- Holds the still half of a motor inside a robot's wheel and fixes it to a plate. 8,000 a year.
- Datum: w outward from the plate, radii from the wheel's axis.
- Stator: bore 62 mm, w 9 to 27. Its coils reach radius 49.5 and come down to w 5.6.
- Axle: 26 mm press seat, w 0 to 8, with a bearing from w 8 on.
- The wheel's bearing carrier turns inside the stator: radius 24.6 at w 6, growing to 25.6. Its inner end is open, 37 mm wide from w 6 to 8.
- The wheel's rim turns outside: bore 116 mm from w 3. Dust should find little way in here.
- The plate can be drilled for screws from behind; motor leads drop into its slot, 14 mm wide, from 40 mm above the axis.
- Torque 15 N·m peak; wheel load up to 765 N at w 22. The motor's heat must leave through the plate.

At 8,000 a year a thin round part with a deep ring pays for a die. A380 fills it well and leads the stator's heat to the plate. Only the seats are turned afterwards.

The flange is 5 mm thick, just under the coils, and 114 mm in diameter. That leaves a gap of 1 mm to the turning rim, which keeps most dust out.

A ring rises to w 27 and carries the stator on a turned seat, with a shoulder at w 9. The ring is 3 to 4 mm thick: its inside tapers for release and stays about 2 mm clear of the bearing carrier. A central boss, 7.5 mm high, gives the axle its press length.

Four M4 threads lie at radius 53, outside the coils, so the screws can't touch the winding. Peak torque loads each with 15 / (4 x 0.053) = 71 N. A 10 mm hole at radius 48 passes the leads.

The model, in build123d:

```python
"""Stator hub."""

import math
from build123d import *

HUB_D, HUB_T, HUB_SCREW_R, HUB_SCREW_ANGLE, LEAD_R = 114, 5, 53, 50, 48  # the screws lie outside the winding, between two coils
STATOR_BORE = 62
STACK_W0 = 9
STACK_W1 = 27
CAST_R = 1
AXLE_SEAT = 26
BEARING_W0 = 8
HIGH = (Align.CENTER, Align.CENTER, Align.MAX)


def ring(radius, count, start=45):
    return [(radius * math.cos(math.radians(start + k * 360 / count)), radius * math.sin(math.radians(start + k * 360 / count))) for k in range(count)]


def holes(plane, spots, diameter, depth):
    """Holes that go in from a plane."""
    with Locations(plane), Locations(*spots):
        Cylinder(diameter / 2, depth, align=HIGH, mode=Mode.SUBTRACT)


def revolved(*outline, blend=(), mode=Mode.ADD):
    """A round body about Z from its radii and heights; the corners in blend get a casting's radius."""
    with BuildSketch(Plane.XZ) as section:
        Polygon(*outline, align=None)
        for corner in blend:
            fillet(section.vertices().sort_by_distance(corner)[0], CAST_R)
    revolve(section.sketch, Axis.Z, mode=mode)


HUB_SCREWS = ring(HUB_SCREW_R, 2, HUB_SCREW_ANGLE) + ring(HUB_SCREW_R, 2, -HUB_SCREW_ANGLE)
HUB_SEAT = [(STATOR_BORE / 2 - 0.5, STACK_W1), (STATOR_BORE / 2 - 0.02, STACK_W1 - 0.5), (STATOR_BORE / 2 - 0.02, STACK_W0), (STATOR_BORE / 2 + 2, STACK_W0)]
HUB_FLOOR = [(STATOR_BORE / 2 + 2.3, HUB_T), (HUB_D / 2, HUB_T), (HUB_D / 2, 0)]
HUB_WELL = [(17, BEARING_W0 - 0.5), (17.2, HUB_T), (26.8, HUB_T), (27.8, STACK_W1)]
HUB_BORE = [(AXLE_SEAT / 2 + 0.5, 0), (AXLE_SEAT / 2, 0.5), (AXLE_SEAT / 2, BEARING_W0 - 0.5)]
HUB_BLENDS = [HUB_FLOOR[0], *HUB_WELL[1:3]]

with BuildPart() as hub:
    revolved(*HUB_SEAT, *HUB_FLOOR, *HUB_BORE, *HUB_WELL, blend=HUB_BLENDS)
    holes(Plane.XY.offset(HUB_T), HUB_SCREWS, 4, HUB_T)
    holes(Plane.XY.offset(HUB_T), [(0, LEAD_R)], 10, HUB_T)

result = hub.part
```
